The gripper of a small robot arm hangs from the horn of the servo that rolls it, by way of this part alone. With the horn's face as x = 0 and its axis as centre, the horn is 19.2 mm wide, has four M3 threads on a 14 mm circle and a centre screw with a 5.5 mm head. The gripper's two sheet flanges, 1.5 mm thick, lie side by side with their undersides at z = 16.15 and have M3 clearance holes at x = 10, y = ±10.25. Its side wall is at y = −14.3, and a servo inside it begins at x = 17.9. A push at the jaw, 118 mm from the horn, bends the joint with up to 2.0 N m, and the horn can twist it with 2.94 N m. There is no room for nuts inside. Plan for 2,000 a year.

One face on the horn and one under the flanges make an angle, and its single bend carries the whole gripper. That sets the thickness. The part is 25.6 mm wide, so in 3 mm sheet 2.0 N m gives 2,000 × 6/(25.6 × 3²) = 52 MPa. In 1.5 mm it would be four times that, about 208 MPa, above the yield of 5052-H32 at about 190 MPa.

So I use 3 mm 5052-H32, cut by laser and folded once with a 3 mm inside radius. The thickness also gives M3 threads six turns, so the gripper's two screws need no nuts. The holes for them and for the horn are made after folding, which keeps both faces' patterns true to each other.

A 6 mm pilot hole fits over the head of the centre screw and roughly centres the part while the four horn screws go in. The upper face ends at x = 16.5, 1.4 mm short of the servo.

CAD program (build123d, mm):

```python
"""Roll bracket."""

import math
from functools import cache
from build123d import *

T, PLATE = 1.5, 3  # thickness of the gripper's sheet, and of this bracket's
BEND_R = T  # every bend's radius is its sheet's thickness, the least that 5052-H32 bears
BEND = BEND_R + T
M3_HOLE = 3.2
SERVO_FACE = 16
CASE_HOLE_Y = 10.25
HORN_PCD = 14
LEG_R = 10
FORK_PLAY = 0.3
CASE_FORK = SERVO_FACE + FORK_PLAY / 2
FRAME_SCREW_X, ROLL_FLANGE, ROLL_PILOT = 10, 16.5, 6  # the pilot hole sits on the head of the horn's screw
COVER_Y = 15.8
ROLL_HALF = COVER_Y - BEND
DOWN = (Align.CENTER, Align.CENTER, Align.MAX)
SIDES = (1, -1)


def shape(*corners, mode=Mode.ADD):
    """Adds a polygon to the open sketch; a corner is (x, y) or (x, y, radius)."""
    with BuildSketch() as polygon:
        Polygon(*[c[:2] for c in corners], align=None)
        for x, y, radius in [c for c in corners if len(c) == 3]:
            fillet(polygon.vertices().sort_by_distance((x, y, 0))[0], radius)
    add(polygon.sketch, mode=mode)


def both(*corners):
    """Corners on the +y side, followed by their mirror images."""
    return [*corners, *[(c[0], -c[1], *c[2:]) for c in reversed(corners)]]


def holes(d, *centres):
    with Locations(*centres):
        Circle(d / 2, mode=Mode.SUBTRACT)


def ring(radius, start, count=4, centre=(0, 0)):
    return [(centre[0] + radius * math.cos(a), centre[1] + radius * math.sin(a)) for a in (math.radians(start + 90 * k) for k in range(count))]


def across(x):
    """The plane at x, with z as its first axis and y as its second; it extrudes toward -x."""
    return Plane((x, 0, 0), x_dir=(0, 0, 1), z_dir=(-1, 0, 0))


def fold(start, end, first, second, t=T):
    """Adds a bend in sheet of thickness t about the line from start to end, between the two outward normals."""
    line, angle = Vector(end) - Vector(start), Vector(first).get_angle(Vector(second))
    plane = Plane((Vector(start) + Vector(end)) / 2, x_dir=first, z_dir=Vector(first).cross(Vector(second)))
    with BuildSketch(plane) as sector:
        Circle(2 * t)
        Circle(t, mode=Mode.SUBTRACT)
        Polygon((0, 0), (3 * t, 0), Vector(3 * t, 0).rotate(Axis.Z, angle), align=None, mode=Mode.INTERSECT)
    extrude(sector.sketch, amount=line.length / 2, both=True)


def spot(at, out):
    """A place on a face, with z pointing out of it."""
    return Plane(at, z_dir=out).location


def drill(spots, d, depth, sink=None):
    with Locations(*[spot(*s) for s in spots]):
        if sink:
            CounterSinkHole(d / 2, sink / 2, depth, counter_sink_angle=90)
        else:
            Cylinder(d / 2, depth, align=DOWN, mode=Mode.SUBTRACT)


ROLL_HOLES = [((PLATE, y, z), (1, 0, 0)) for y, z in ring(HORN_PCD / 2, 45)]
ROLL_TAPS = [((FRAME_SCREW_X, j * CASE_HOLE_Y, CASE_FORK), (0, 0, 1)) for j in SIDES]


@cache
def make_roll_bracket():
    bend = 2 * PLATE
    crease = CASE_FORK - bend
    with BuildPart() as bracket:
        with BuildSketch(across(PLATE)):
            shape(*both((crease, ROLL_HALF), (0, ROLL_HALF, 4), (-LEG_R, 7, 3)))
            holes(ROLL_PILOT, (0, 0))
        extrude(amount=PLATE)
        drill(ROLL_HOLES, M3_HOLE, PLATE)
        fold((bend, -ROLL_HALF, crease), (bend, ROLL_HALF, crease), (-1, 0, 0), (0, 0, 1), PLATE)
        with BuildSketch(Plane.XY.offset(CASE_FORK - PLATE)):
            shape(*both((ROLL_FLANGE, ROLL_HALF, 1.5), (bend, ROLL_HALF)))
        extrude(amount=PLATE)
        drill(ROLL_TAPS, 3, PLATE)
    return bracket.part


result = make_roll_bracket()
```
